This disc turns with a servo motor's shaft until the power goes; then springs clamp it and it holds the axis.

- It rides on a hub with 28 involute teeth of module 1.5 and 20° pressure angle, 45 across the tips, and must slide along it freely.
- It runs between two ground steel plates with 48 bores. Lifted, they are 5.2 apart. The disc must then have 0.15 to 0.25 of play in all.
- Three spacers, 7 across, stand round it on a 94 circle.
- The springs press with 612 N. It has to hold at least 9 N m, and may reach 17 N m.
- It turns at up to 5,000 rpm.
- The brake goes on the hub with the disc already clamped, and is turned until the teeth meet.

Needed: 1,500 a year.

Friction has to come from both faces, so the whole disc is lining: a phenolic compound, hot-pressed with its teeth in one piece. Both faces are then skimmed to a thickness of 5 mm, which sets the 0.2 mm of play and removes the resin skin.

The 86 mm outside stays 0.5 mm clear of the spacers. Between that and the plates' 48 mm bore, the mean friction radius is 34.4 mm. At a friction of 0.25 the disc holds 2 x 0.25 x 612 N x 0.0344 m = 10.5 N m; at 0.4 it reaches about 17 N m.

That torque puts about 29 N on each of the 28 teeth if they share it evenly, a pressure of some 2.3 MPa, which a pressed lining bears without a steel core. The teeth have 0.15 mm of backlash, so the disc slides; the shaft can move about 0.4° when held. Both ends of the teeth are bevelled by 1 mm, to help them on to the hub.

The model, in CadQuery:

```python
"""Friction disc."""

import math
import cadquery as cq

DISC_D, DISC_T, DISC_LEAD_IN = 86, 5, 1  # centred, it clears each spacer by 0.5
MODULE, TEETH, PRESSURE_ANGLE, BACKLASH = 1.5, 28, 20, 0.15  # the hub's spline


def polar(r, angle):
    return r * math.cos(math.radians(angle)), r * math.sin(math.radians(angle))


def spline(root, tip, thicker):
    """Involute teeth between two radii, thicker than standard by so much at the pitch circle."""
    pitch = MODULE * TEETH / 2
    base = polar(pitch, PRESSURE_ANGLE)[0]

    def involute(r):
        a = math.acos(min(base / r, 1))
        return math.tan(a) - a

    def half(r):
        return math.degrees((math.pi * MODULE / 2 + thicker) / (2 * pitch) + involute(pitch) - involute(r))

    sketch = cq.Workplane("XY").moveTo(*polar(root, -half(root)))
    for k in range(TEETH):
        at = 360 * k / TEETH
        sketch = (
            sketch.threePointArc(polar(pitch, at - half(pitch)), polar(tip, at - half(tip)))
            .lineTo(*polar(tip, at + half(tip)))
            .threePointArc(polar(pitch, at + half(pitch)), polar(root, at + half(root)))
            .lineTo(*polar(root, at + 360 / TEETH - half(root)))
        )
    return sketch.close()


HUB_D = MODULE * (TEETH + 2)

tip = HUB_D / 2 - 1.8 * MODULE
disc = (
    cq.Workplane("XY")
    .circle(DISC_D / 2)
    .circle(tip - 1)
    .extrude(DISC_T)
    .edges(cq.selectors.RadiusNthSelector(0))
    .chamfer(DISC_LEAD_IN + 1)
    .cut(spline(tip, HUB_D / 2 + 0.25 * MODULE, BACKLASH).extrude(2 * DISC_T, both=True))
)

result = disc
```
